The drive pod on a work suit's right hip needs an outer cover that takes the scrapes and can be replaced alone. Everything is measured back and up from the drive's axis, and outward from the pod's mounting plate. The pod's flat outer face lies 41 mm out. About 63 mm behind the axis it folds 62 degrees toward the wearer's back, round a 36 mm radius. Seen from the side, the pod's corners are (−37, −46), (−47, 28), (34, 85), (140, 151), (140, 86), (72, 40), (60, 22), (53, −14) and (24, −46); keep within them. The pod's rear end, square to the folded face, cuts that outline off about 117 mm back. The outer face's edge is rounded by 6 mm. The face has sockets of 5.9 mm, 5 mm deep, at (−10, 43) and (22, 50), with holes behind them for 2.2 mm screws. The cover must also close two 6 mm holes in the face, at (0, −16.5) and (0, 16.5). No fixing may show outside, and nothing may stand more than 8 mm proud. It works in dusty buildings. Make 20 a year.

The cover has to follow a face that folds by 62 degrees. Printed in PA12, it comes out in that shape without a mould or a forming tool, which suits 20 a year; it is then painted white.

It is a 4 mm skin whose inside matches the pod's face and fold, so the pod backs it almost everywhere. Over the pod's rounded edge a rim 1 mm inside the pod's outline would stand free by 2.7 mm, and one level with it by 6 mm, where things can catch. Behind the fold the pod's top edge is sharper, about 62 degrees, so its rounding reaches 10 mm into the face; there even a rim 2 mm inside would overhang it, with more than 6 mm free beneath. So the outline stays 6 mm inside the pod's at the bottom, at least 3.5 mm at the front, and 4 mm at the front of the top edge, growing to 9 mm at its rear. That leaves less than 1 mm free under the rim. The skin still covers the two 6 mm holes and both pegs' sockets, the front one by 1.2 mm at the top edge. Its outside reaches 45 mm from the mounting plate. The dark pod frames it.

Two 5.5 mm pegs, 5 mm long, enter the pod's sockets and take the sideways load of a scrape. Each has a 1.7 mm pilot hole for a screw from inside the pod. The hole ends 1 mm below the outer face, so nothing shows.

A groove 0.8 mm wide and deep crosses the rear part.

The model, in OpenSCAD:

```openscad
// Right pod cover.

$fn = 96;
eps = 0.01;

PILOT = 1.7;  // for thread-forming screws in PA12
POD_T = 41;
POD_ARM_T = 32;
POD_COVER_T = 4;
POD_BEND_Y = 47;
POD_BEND = 62;
POD_FOLD_R = 36;
POD_ARM_L = 86;
POD_COVER = [[-26, -39], [-41, 10], [-41, 27], [34, 78], [135, 136], [135, 104], [56, 44], [48, 20], [32, -20], [-12, -40]];  // drawn in from the pod's rounded edge, so that less than 1 mm is free under the rim
POD_COVER_R = 2;
POD_COVER_SCREWS = [[-10, 43], [22, 50]];
POD_SEAM = [14, 0.8];  // across the white cover: along the arm, width
FRAME_T = 5;

ARM_START = POD_BEND_Y + FRAME_T / 2 * tan(POD_BEND / 2);  // the mounting plate's arm, behind its fold

COVER_PEG = [5.5, 5];  // diameter, length under the cover

function on_arm(along, out) = [
    out * cos(POD_BEND) - along * sin(POD_BEND),
    ARM_START + out * sin(POD_BEND) + along * cos(POD_BEND)
];

// The pod seen from above, grown all round its outer side
module pod_plan(grow, length) {
    fold = ARM_START + POD_ARM_T * sin(POD_BEND) + (POD_ARM_T * cos(POD_BEND) - POD_T) / tan(POD_BEND);
    back = on_arm(length, -10);
    hull() {
        translate([POD_T - POD_FOLD_R, fold - POD_FOLD_R * tan(POD_BEND / 2)])
            circle(POD_FOLD_R + grow, $fn = 360);
        polygon([
            [back.x, -80],
            [POD_T + grow, -80],
            on_arm(length, POD_ARM_T + grow),
            back
        ]);
    }
}

module cover_plan() {
    difference() {
        pod_plan(POD_COVER_T, POD_ARM_L - 6);
        pod_plan(0, POD_ARM_L + 60);
        // seam
        translate([0, ARM_START])
            rotate(POD_BEND)
                translate([POD_ARM_T + POD_COVER_T - POD_SEAM[1], POD_SEAM[0] - POD_SEAM[1] / 2])
                    square([POD_SEAM[1] + 1, POD_SEAM[1]]);
    }
}

// The cover seen from the side, all corners rounded
module cover_outline() {
    offset(r = -POD_COVER_R) offset(delta = POD_COVER_R)
        offset(r = POD_COVER_R) offset(delta = -POD_COVER_R)
            polygon(POD_COVER);
}

// Cylinders along x, at places (y, z)
module pegs(places, d, start, end) {
    for (at = places)
        translate([start, at[0], at[1]])
            rotate([90, 0, 90])
                cylinder(d = d, h = end - start);
}

module left_pod_cover() {
    difference() {
        union() {
            intersection() {
                translate([0, 0, -80])
                    linear_extrude(250)
                        cover_plan();
                translate([-80, 0, 0])
                    rotate([90, 0, 90])
                        linear_extrude(140)
                            cover_outline();
            }
            pegs(POD_COVER_SCREWS, COVER_PEG[0], POD_T - COVER_PEG[1], POD_T + 1);
        }
        pegs(POD_COVER_SCREWS, PILOT, POD_T - COVER_PEG[1] - eps, POD_T + POD_COVER_T - 1);
    }
}

mirror([1, 0, 0]) left_pod_cover();
```
